Close the back of a gas cooker whose body is 500 mm wide and stands from 34 to 801 mm above the floor. Positions are (x from centre, height), seen from the front, in mm.

Screwed neighbours:
- side flanges (±240; 88, 418, 748)
- ties (±196, 655) and (±66, 264)
- flue duct (±70, 690)
- gas inlet plate (153 and 217, 737)

Wire clips for 4.8 mm holes sit at (±212; 300, 420, 540), (-20, 215) and (130, 215), an M4 earth stud at (-95, 160). A mains hatch covers an opening 90 × 154 centred on (-160, 155), with screws at heights 71 and 240.

The panel goes on after the gas inlet, which sticks out at x 185, is 40 wide and spans heights 685 to 778. A wall bracket's tongue, 2 thick and 70 to 105 high, enters at x 190; the feet can raise the cooker by 17. The body needs cooling air. 40,000 a year.

Nearly everything here is an opening in a flat sheet, so I keep it flat: galvanised DX51D, 0.91 mm thick, 496 × 763 mm, pierced, ribbed and blanked in one stroke. Being 2 mm inside the body's outline all round, it never stands proud.

Four ribs of 170 × 30 mm, pressed 2 mm inward, stiffen the middle, where there are few screws.

The inlet's window is 44 × 98 mm, so the panel slides forward over the finished gas pipe with 2 mm to spare at each side. The tongue's slot is 11 mm wide and 56 mm high: 35 for the tongue, 17 for the feet's travel and 4 for play.

Two rows of eight slots, 40 × 5 mm, one low and one high, let cool air in and warm air out. Through-holes are 4.8 mm. The hatch's two screws bite in the panel itself, so their 3.3 mm pilots are drawn into collars for more thread.

The part in FreeCAD (millimetres):

```python
"""Rear panel."""

import FreeCAD as App
import Part
from FreeCAD import Vector

BOTH = (-1, 1)
MEDIUM = 0.91
LINK_T = 1.9
PILOT = 3.3
PILOT_COLLAR = 0.9
CLEAR = 4.8
WIDTH = 500
BASE_Z = 34
TOP_Z = 801
SIDE_H, MID_Z = TOP_Z - BASE_Z, (TOP_Z + BASE_Z) / 2
REAR_FLANGE = 20
REAR_RIB = (170, 30)
RIB_H = 2
REAR_RIBS = [(s * 105, t * 60) for s in BOTH for t in BOTH]
DUCT_W = 120
DUCT_Z = (560, 820)
STRAP_WEB = -12
TONGUE_X = 190
TONGUE_Z = 70
WALL_PLATE = (36, 105)
FOOT_RISE = 17
INLET_X = 185
INLET_Z = 705
INLET_PLATE = (84, 35)
INLET_WINDOW = (44, 98)
G_HALF_L = 20
NIPPLE_HEX = 16
FLAME_Z = 264
CORD_X = -150
STRIP_Z = 160
HATCH_X, HATCH_Z, HATCH_WINDOW, HATCH_LAP = -160, 155, (90, 154), (7, 15)
HARNESS_X = 212
HARNESS_Z = 215

# Places on the panel, as (x, y) from its middle
TOP_RAILS = [(s * (220 + 2 * STRAP_WEB), 655 - MID_Z) for s in BOTH]
STAYS = [(s * (90 + 2 * STRAP_WEB), FLAME_Z - MID_Z) for s in BOTH]
EARTH = (CORD_X + 55, STRIP_Z - MID_Z)
RISERS = [(s * HARNESS_X, z - MID_Z) for s in BOTH for z in (300, 420, 540)]
LAMP_CLIPS = [(x, HARNESS_Z - MID_Z) for x in (-20, 130)]
REAR_SCREWS = [(s * (WIDTH - REAR_FLANGE) / 2, k * 330) for s in BOTH for k in (-1, 0, 1)]
REAR_SCREWS += TOP_RAILS + STAYS
INLET_SCREWS = [
    (INLET_X + s * (INLET_PLATE[0] / 2 - 10), INLET_Z + NIPPLE_HEX - 2 * LINK_T + 20 - MID_Z)
    for s in BOTH
]
HATCH_SCREWS = [
    (HATCH_X, HATCH_Z - MID_Z + t * (HATCH_WINDOW[1] + HATCH_LAP[1]) / 2) for t in BOTH
]
DUCT_SCREWS = [(s * (DUCT_W / 2 + 10), sum(DUCT_Z) / 2 - MID_Z) for s in BOTH]


def pad(size, corner, height):
    """A rounded rectangle."""
    box = Part.makeBox(size[0], size[1], height, Vector(-size[0] / 2, -size[1] / 2, 0))
    return box.makeFillet(corner, [e for e in box.Edges if e.BoundBox.ZLength > height / 2])


def slot(length, width, height):
    """A round-ended slot along y."""
    r = width / 2
    h = length / 2 - r
    outline = Part.Wire([
        Part.LineSegment(Vector(r, -h, 0), Vector(r, h, 0)).toShape(),
        Part.Arc(Vector(r, h, 0), Vector(0, h + r, 0), Vector(-r, h, 0)).toShape(),
        Part.LineSegment(Vector(-r, h, 0), Vector(-r, -h, 0)).toShape(),
        Part.Arc(Vector(-r, -h, 0), Vector(0, -h - r, 0), Vector(r, -h, 0)).toShape(),
    ])
    return Part.Face(outline).extrude(Vector(0, 0, height))


def pins(d, places, height):
    """Round bars that stand on z = 0."""
    return [Part.makeCylinder(d / 2, height, Vector(x, y, 0)) for x, y in places]


panel = pad((WIDTH - 4, SIDE_H - 4), 3, MEDIUM)

# cooling air
vent = slot(40, 5, MEDIUM)
for x, y in [(70, 110 - MID_Z), (-80 - DUCT_W / 2, 740 - MID_Z)]:
    panel = panel.cut([vent.translated(Vector(x + 12 * (i - 3.5), y, 0)) for i in range(8)])

panel = panel.cut(pad(HATCH_WINDOW, 5, MEDIUM).translated(Vector(HATCH_X, HATCH_Z - MID_Z, 0)))
panel = panel.cut(
    pad(INLET_WINDOW, 5, MEDIUM).translated(
        Vector(INLET_X, INLET_Z - G_HALF_L - 3 + INLET_WINDOW[1] / 2 - MID_Z, 0)
    )
)
# slides onto the anti-tip bracket, however the feet are set
panel = panel.cut(
    pad((11, WALL_PLATE[1] - TONGUE_Z + FOOT_RISE + 4), 2, MEDIUM).translated(
        Vector(TONGUE_X, (TONGUE_Z - FOOT_RISE + WALL_PLATE[1]) / 2 - MID_Z, 0)
    )
)

# Stiffening ribs with flanks at 45 degrees
rib = pad([side + 2 * RIB_H for side in REAR_RIB], 10 + RIB_H, MEDIUM + RIB_H)
rib = rib.makeChamfer(RIB_H, [e for e in rib.Edges if e.BoundBox.ZMin > MEDIUM])
for x, y in REAR_RIBS:
    panel = panel.fuse(rib.translated(Vector(x, y, 0)))
    panel = panel.cut(rib.translated(Vector(x, y, -MEDIUM)))

clear_holes = REAR_SCREWS + DUCT_SCREWS + INLET_SCREWS + RISERS + LAMP_CLIPS + [EARTH]
panel = panel.cut(pins(CLEAR, clear_holes, MEDIUM))

# Pilot holes in thin sheet, drawn into collars away from the screws' heads
panel = panel.fuse(pins(PILOT + MEDIUM, HATCH_SCREWS, MEDIUM + PILOT_COLLAR))
panel = panel.cut(pins(PILOT, HATCH_SCREWS, MEDIUM + PILOT_COLLAR))

result = panel.removeSplitter()
Part.show(result)
```
